A 9 mm tether rises out of the crown of a hull-cleaning robot, 51 mm from the centre of a water outlet whose cover is 86 mm across and stands about 15 mm above the floor of the tether's socket. Slack tether must be led up and away to the robot's left, so that it neither lies on the outlet nor kinks where it leaves. The part stands in a round socket 15.8 mm wide and 20 mm deep, and may rise 260 mm above the socket's floor. Pulls of up to 300 N from any side go past it into a clamp below, so it must give way and recover, in sea water and sun; 500 a year.

Something that must yield to every pull and spring back should be soft, so this is a length of polyurethane hose, set warm to its arch. Hose is bought by the metre and needs no mould.

It is 16 mm outside with a 3 mm wall. The 10 mm bore lets the 9 mm tether slide, and the outside is 0.2 mm larger than the socket, so it holds when pushed in.

The first 55 mm run straight up: 20 mm in the socket, and the rest to carry the bend well above the outlet cover. Then it turns through 77° at a radius of 112 mm, twelve times the tether's diameter, so slack leaves to the left in a gentle curve. The end still points 13° upward.

The top lies about 172 mm above the socket's floor, inside the 260 mm allowed.

The model, in OpenSCAD:

```openscad
// Tether sleeve. A soft hose: it keeps the slack tether off the outlet, and bends to follow a pull.

$fn = 240;

sleeve_d = 16;
sleeve_wall = 3;
sleeve_rise = 55;
sleeve_r = 112;
sleeve_arc = 77;

module section() {
    difference() {
        circle(d = sleeve_d);
        circle(r = sleeve_d / 2 - sleeve_wall);
    }
}

module sleeve() {
    linear_extrude(sleeve_rise) section();

    // The bend, from upright towards +x
    translate([sleeve_r, 0, sleeve_rise])
        rotate([90, 0, 0])
            mirror([1, 0, 0])
                rotate_extrude(angle = sleeve_arc)
                    translate([sleeve_r, 0]) section();
}

sleeve();
```
